This is the main cover of a pool cleaning robot. It covers the front wheels from above, and the owner lifts the whole machine by it with one hand, 80 N when full.

Datum: x back from the wheel axis (z 81), ±y from the middle, z up from the pool floor, mm. The frame meets it at 20/118/134, 140/127/114, 212/122/55 and −36/0/96.5, and its lower edge stands on z 13. Wheels: 162 across, y 155 to 198. Brushes: 90 across, axis −43/44, open to the front. A basket 139 x 176, x 20 to 159, lifts out through the top; a fin on each of its sides makes it 209 wide at x 75. The hood shuts on z 150, and its hinge blocks sit at 4/60/128. Side panels lie along a line falling from x 111, z 147 to x 264, z 21; each has a tab that rests at 120/113/146.5, and one with a 5 mm hole, its underside at 200/118/91, that is only held sideways.

Full sun and chlorine. 20,000 a year.

Sun all summer decides the material: ASA keeps its colour and toughness where ABS turns brittle. The shell is a 3 mm moulding, and every opening and boss is laid out so that it draws straight up, without slides.

The front is a barrel of 69 mm radius about the wheel axis. A pocket is sunk across it for the hand, 34 mm deep at its front edge, which is rounded to 1.5 mm. The pocket's floor lies on the frame at z 96.5 and is screwed there, so part of the lifting load goes straight down beside the hand. Slots in that floor let the pocket drain.

The mudguards stand about 8 mm off the tyre at the top. The opening in the top is about 220 mm wide, which leaves about 6 mm beside each of the basket's fins.

The hinge blocks sit on 3 mm shelves with two gussets each. Each panel gets one screw boss and one peg.

CAD program (CadQuery, mm):

```python
"""Body shell."""

import math
import cadquery as cq

WALL = 3
AXLE_Z, BARREL_R = 81, 69
DECK_Z = AXLE_Z + BARREL_R
SPLIT_FOOT = (111, 147)
LEDGE_LINE = [SPLIT_FOOT, (136, 134), (160, 119), (190, 93), (218, 65), (243, 37), (264, 21), (290, 18)]
FLANK = [
    (-80, (144, 175), (149, 130), (151, 80), (152, 36), (153, 17), (153.5, 4)),
    (-20, (142, 175), (149, 135), (151, 80), (152, 36), (153, 17), (153.5, 4)),
    (45, (126, 175), (147, 142), (151, 80), (154, 36), (166, 17), (167, 4)),
    (85, (100, 170), (146, 142), (152, 80), (156, 36), (171, 17), (172, 4)),
    (115, (100, 162), (145, 137), (152, 80), (156, 36), (170, 17), (171, 4)),
    (160, (110, 145), (145, 109), (149, 68), (152, 35), (161, 17), (162, 4)),
    (205, (110, 110), (138, 68), (140, 48), (142, 31), (148, 17), (149, 4)),
    (240, (100, 72), (123, 39), (125, 31), (127, 24), (132, 16), (133, 4)),
    (260, (88, 54), (109, 30), (111, 25), (114, 20), (119, 15), (120, 4)),
    (276, (76, 48), (95, 27), (97, 23), (100, 19), (105, 15), (106, 4)),
]
FLANK_CREASES = {}, {2: 6, 5: 4}
GUARD = [
    (202, (126, 60), (136, 67), (142, 72), (146.5, 75), (151.5, 76)),
    (176, (124, 60), (135, 67), (142, 72), (146.5, 75), (152.5, 76)),
    (150, (112, 62), (126, 69), (138, 75), (145, 82), (154.5, 83.5)),
    (135, (106, 63), (123, 70), (139, 78), (148, 89.5), (161, 90)),
    (116, (104, 63), (123, 70), (141, 80), (151, 94), (179, 92)),
    (90, (104, 63), (124, 70), (143, 81), (153, 95), (189, 92)),
    (60, (106, 63), (125, 70), (142, 81), (151, 94), (192, 91)),
    (30, (108, 63), (124, 70), (139, 80), (147, 92), (188, 89.5)),
    (3, (108, 63), (122, 70), (135, 80), (143, 91), (179, 88.5)),
    (-25, (108, 63), (122, 70), (135, 80), (142.5, 91), (174.5, 88.8)),
    (-52, (108, 63), (122, 70), (135, 80), (142, 91), (173, 89)),
]
GUARD_CREASES = {}, {3: 6}
LEAST_DRAFT = 0.6
BIG = (4.2, 3.3, 4.6, 8.6)
MID = (3.5, 2.8, 3.9, 7.4)
WHEEL_R = 81
FLOOR_TOP = 13
ROOF_Z = 93.5
TOWERS = [(20, 118, 134), (140, 127, 114), (212, 122, 55)]
SUPPORT_SCREWS = (-56, -36)
ROOF_SLOT = (-36, 38, 9, 50)
HANDLE, HANDLE_R = [(-45, -72), (-8.5, -99), (-8.5, 99), (-45, 72)], 1.5
OPENING = [(-5, 104.5), (2, 108), (14, 104), (50, 111), (110, 111), (114, 108.5), (126, 108.5), (130, 111), (225, 111), (250, 103), (280, 88)]  # its ear carries a panel's boss
HINGE = (4, 147)
HINGE_Y = 60
HINGE_SEAT = 128
SHELL_TAB = (120, 113, 146.5)
PEG_TAB = (200, 118, 91)
PEG_D = 5
AXLE = 0, AXLE_Z


def eased(points, creases):
    """The control points of a smooth line through the points, which turns sharply at its creases."""
    line, free = [], []
    for k, p in enumerate(points):
        if k in creases:
            before, after = (p + (q - p) * min(creases[k] / (q - p).Length, 0.33) for q in (points[k - 1], points[k + 1]))
            line += [before, p, after]
        else:
            free += [(len(line), p)] * (0 < k < len(points) - 1)
            line.append(p)
    for _ in range(6):
        for i, p in free:
            line[i] = (p * 6 - line[i - 1] - line[i + 1]) * 0.25
    return line


def halved(line):
    """The same smooth line, with twice the control points."""
    inner = [p for a, b, c in zip(line, line[1:], line[2:]) for p in ((a + b) * 0.5, (a + b * 6 + c) * 0.125)]
    return [line[0], *inner, (line[-2] + line[-1]) * 0.5, line[-1]]


def sections(cage, creases=({}, {}), inset=0.0, whole=True):
    """Fine rows of control points on a cage's surface, moved in by inset. whole: the other half is added."""
    rows, across = [[cq.Vector(p) for p in row] for row in cage], creases[1]
    if whole:
        middle = len(rows[0]) - 1
        rows = [[cq.Vector(p.x, -p.y, p.z) for p in row[:0:-1]] + row for row in rows]
        across = {middle + way * k: size for k, size in across.items() for way in (1, -1)}
    rows = [eased(row, across) for row in rows]
    rows = list(zip(*(halved(halved(eased(column, creases[0]))) for column in zip(*map(halved, rows)))))

    def moved(i, j):
        along = rows[min(i + 1, len(rows) - 1)][j] - rows[max(i - 1, 0)][j]
        return rows[i][j] - along.cross(rows[i][min(j + 1, len(rows[i]) - 1)] - rows[i][max(j - 1, 0)]).normalized() * inset

    return [[moved(i, j) for j in range(len(row))] for i, row in enumerate(rows)]


def smooth(points):
    """The cubic curve with those control points and even knots, drawn through its points at the knots."""
    last = len(points) - 3
    through = [points[0]]
    for i in range(1, last):
        a, b, c = points[i : i + 3]
        low, high = 1 / min(3, i + 1), 1 / min(3, last - i + 1)
        through.append((a * low + b * (2 - low - high) + c * high) * 0.5)
    through.append(points[-1])
    tangents = [(points[1] - points[0]) * 3, (points[-1] - points[-2]) * 3]
    return cq.Edge.makeSpline(through, tangents=tangents, parameters=[float(i) for i in range(last + 1)], scale=False)


def lofted(rows, ends, close=lambda row: []):
    """The solid through fine rows. The first and last lie on the planes of ends; close gives the corners that shut a row."""
    wires, rows = [], rows[:1] + rows[1 + (len(rows) % 6 == 3) :]  # a loft through 21, 33 or 45 rows ripples
    for k, row in enumerate(rows):
        corners = close(row)
        if k in (0, len(rows) - 1):
            plane = ends[k > 0]
            row, corners = [[p - plane.zDir * (p - plane.origin).dot(plane.zDir) for p in line] for line in (row, corners)]
        back = [row[-1], *corners, row[0]]
        lines = [cq.Edge.makeLine(a, b) for a, b in zip(back, back[1:]) if (a - b).Length > 1e-4]
        wires.append(cq.Wire.assembleEdges([smooth(row), *lines]))
    return cq.Workplane(obj=cq.Solid.makeLoft(wires))


def beside(run, gap):
    """A run of points moved to its right by gap."""
    lengths = [0.0]
    for a, b in zip(run, run[1:]):
        lengths.append(lengths[-1] + math.dist(a, b))
    line = cq.Edge.makeSpline([cq.Vector(p) for p in run], parameters=lengths)
    ways = [line.tangentAt(t, mode="parameter") for t in lengths]
    return [(x + way.y * gap, z - way.x * gap) for (x, z), way in zip(run, ways)]


def polar(radius, angle, centre=(0, 0)):
    return centre[0] + radius * math.cos(math.radians(angle)), centre[1] + radius * math.sin(math.radians(angle))


def both(body):
    """A body and its mirror image on the other side."""
    return body.newObject([*body.vals(), *(shape.mirror("XZ") for shape in body.vals())])


def turned(*profile):
    """A solid of revolution about z through (radius, z) corners."""
    return cq.Workplane("XZ").polyline(profile).close().revolve(360, (0, 0, 0), (0, 1, 0))


def rod(d, z0, z1, draft=0.0):
    """A round of diameter d at z0 that narrows toward z1 by the draft."""
    return turned((0, z0), (d / 2, z0), (d / 2 - abs(z1 - z0) * math.tan(math.radians(draft)), z1), (0, z1))


def closed(points):
    return cq.Wire.makePolygon([cq.Vector(p) for p in points], close=True)


def prism(wire, z0, z1, draft):
    """An outline raised or sunk from z0 to z1; it narrows on the way by the draft."""
    near = wire.translate(cq.Vector(0, 0, z0))
    far = near.offset2D(-abs(z1 - z0) * math.tan(math.radians(draft)), "intersection")[0].translate(cq.Vector(0, 0, z1 - z0))
    return cq.Workplane(obj=cq.Solid.makeLoft([near, far], True))


def block(xs, ys, zs, draft):
    """A box between two x, two y and two z, narrowing from the first z to the second."""
    less = abs(zs[1] - zs[0]) * math.tan(math.radians(draft))
    (x0, x1), (y0, y1) = xs, ys
    wires = [closed([(x0 + e, y0 + e, z), (x1 - e, y0 + e, z), (x1 - e, y1 - e, z), (x0 + e, y1 - e, z)]) for z, e in zip(zs, (0, less))]
    return cq.Workplane(obj=cq.Solid.makeLoft(wires, True))


def web(profile, y, thick, root, depth=70):
    """A rib with that side view. It has its thickness at the height root, and thins by its draft along -z."""
    rib = cq.Workplane("XZ", origin=(0, y + thick, 0)).polyline(profile).close().extrude(2 * thick)
    return rib.intersect(block((-90, 90), (y - thick / 2, y + thick / 2), (root, root - depth), 0.6))


def drawn(depth):
    """What a wall of that depth leans by the least draft."""
    return depth * math.tan(math.radians(LEAST_DRAFT))


def boss(screw, tip, root):
    """A boss for that screw, with draft from its root to its tip."""
    return rod(screw[3], tip, root, -0.8)


def pilot(screw, tip, floor):
    """The boss's hole, with a lead-in. It has its size halfway down."""
    way, r, taper = math.copysign(1, floor - tip), screw[1] / 2, drawn(abs(floor - tip) / 2)
    return turned((0, tip - way), (r + 0.45, tip - way), (r + 0.45, tip), (r + taper, tip + way * 0.5), (r - taper, floor), (0, floor))


def flank(inset=0.0):
    rows = sections([[(x, 0, row[0][1] + 20), *((x, *p) for p in row)] for x, *row in FLANK], FLANK_CREASES, inset)
    return lofted(rows, [cq.Plane.named("YZ", (x, 0, 0)) for x in (FLANK[0][0] + inset, FLANK[-1][0] - inset)])


def guard(inset=0.0):
    """The right mudguard, filled down into the body. Its inside runs out past the lip."""

    def spot(angle, y, radius):
        bend = min(max(angle, 2), 178)
        x, z = polar(math.radians(angle - bend) * WHEEL_R, bend + 90, polar(radius, bend, AXLE))
        return cq.Vector(x, y, z)

    def inward(p):
        return cq.Vector(0, p.y, min(p.z, AXLE_Z)) + cq.Vector(p.x, 0, max(p.z - AXLE_Z, 0)).normalized() * (50 - inset)

    cage = [[spot(angle, *p) for p in row[:-1]] + [spot(angle, *(b + (b - a) * inset / 8 for a, b in zip(*row[-2:])))] for angle, *row in GUARD]
    ends = [cq.Plane.named("XY", (0, 0, spot(row[0], 0, WHEEL_R).z - inset / 5)) for row in (GUARD[0], GUARD[-1])]
    return lofted(sections(cage, GUARD_CREASES, inset, whole=False), ends, lambda row: [inward(row[-1]), inward(row[0])])


def side_view(inset=0.0):
    """The black body seen from the side: the barrel, the flat under the hood and the ledge under the panels."""
    ledge, radius = beside(LEDGE_LINE, inset), BARREL_R - inset
    return (
        cq.Workplane("XZ", origin=(0, 200, 0))
        .moveTo(*ledge[-1])
        .lineTo(ledge[-1][0], 0)
        .lineTo(-radius - 1.5, 0)
        .lineTo(-radius, AXLE_Z)
        .threePointArc(polar(radius, 135, AXLE), (0, DECK_Z - inset))
        .lineTo(95, DECK_Z - inset)
        .lineTo(*ledge[0])
        .spline(ledge[1:], includeCurrent=True)
        .close()
        .extrude(400)
    )


def hull(inset=0.0):
    """The black body with both mudguards."""
    return flank(inset).intersect(side_view(inset)).union(both(guard(inset)))


def make_shell():
    pocket_z, (slot_x, slot_y, *slot) = ROOF_Z + WALL, ROOF_SLOT
    skin = side_view(WALL / 2)
    handle = closed(HANDLE)
    handle = handle.fillet2D(7, handle.Vertices())

    def pocket(grow):
        return prism(handle.offset2D(grow - 1.5)[0], pocket_z + WALL - grow, DECK_Z + 3, -1.5)

    def shelf(z0, z1):
        x0, x1 = HINGE[0] - 11.5, HINGE[0] + 5
        return web([(x0, z0), (x1, z0), (x1, z1), (x0, z1)], HINGE_Y, 16, DECK_Z)

    def on_barrel(edge):
        return all(abs(math.dist(AXLE, (p.x, p.z)) - BARREL_R) < 0.01 for p in edge.positions([0, 0.5, 1]))

    shell = hull().cut(hull(WALL))

    # the wheel arches, the open bottom, and the window of the brushes
    shell = shell.cut(both(block((-52.5, 52.5), (136.5, 210), (0, 132), 0.6)))
    shell = shell.cut(cq.Workplane(origin=(-100, -200, -5)).box(400, 400, FLOOR_TOP + 5, centered=False))
    shell = shell.cut(cq.Workplane(origin=(-100, -200, 0)).box(80, 400, 62, centered=False))
    window = (
        cq.Workplane("YZ", origin=(-90, 0, 56))
        .polyline([(-148, -10), (148, -10), (145, 30), (-145, 30)])
        .close()
        .extrude(30)
        .edges("|X")
        .fillet(9)
    )
    shell = shell.cut(window)

    # the handle's pocket, with a round mouth
    shell = shell.union(pocket(WALL).intersect(skin)).cut(pocket(0))
    shell = shell.edges(cq.selectors.BoxSelector((-46, -100, 120), (-8, 100, 151))).filter(on_barrel).fillet(HANDLE_R)

    shell = shell.union(both(shelf(HINGE_SEAT - 1, DECK_Z - 1)))
    shell = shell.cut(prism(closed([(x, -y) for x, y in OPENING] + OPENING[::-1]), 165, 0, 0.7))
    shell = shell.cut(web([(-8.4, 151.5), (-3, 146.1), (-3, 151.5)], 0, 98, 152))  # the open hood rests on this bevel
    roof_slot = cq.Workplane(origin=(slot_x, slot_y, pocket_z - 1)).rect(*slot).extrude(5).edges("|Z").fillet(3)
    shell = shell.cut(both(roof_slot))
    shell = shell.cut(rod(MID[2], pocket_z - 1, pocket_z + 4).translate((SUPPORT_SCREWS[1], 0, 0)))

    # bosses for the chassis, seats for the hinges, and a boss and a peg for each panel
    for x, y, z in TOWERS:
        shell = shell.union(both(boss(BIG, z, z + 22).translate((x, y, 0)).intersect(skin)))
    for x, y, z in TOWERS:
        shell = shell.cut(both(pilot(BIG, z, z + 11.5).translate((x, y, 0))))
    shell = shell.union(both(shelf(HINGE_SEAT - WALL, HINGE_SEAT)))
    gusset = [(-7.5, HINGE_SEAT - 1), (HINGE[0] + 4.5, HINGE_SEAT - 1), (HINGE[0] + 4.5, HINGE_SEAT - 4), (-7.5, HINGE_SEAT - 22)]
    for way in (-1, 1):
        shell = shell.union(both(web(gusset, HINGE_Y + way * 6.2, 2.4, HINGE_SEAT)))
    shell = shell.cut(both(rod(MID[2], HINGE_SEAT - 4, HINGE_SEAT + 1).translate((HINGE[0], HINGE_Y, 0))))
    shell = shell.union(both(boss(MID, 0, -12).translate(SHELL_TAB).cut(skin)))
    shell = shell.union(both(boss(MID, -12, 0).translate(SHELL_TAB).intersect(skin)))
    peg = turned((0, 7), (PEG_D / 2 - 1, 7), (PEG_D / 2 - 0.15, 4), (PEG_D / 2, -11), (0, -11))
    shell = shell.union(both(peg.translate(PEG_TAB).cut(skin)))
    return shell.cut(both(pilot(MID, 0, -13).translate(SHELL_TAB)))


result = make_shell()
```
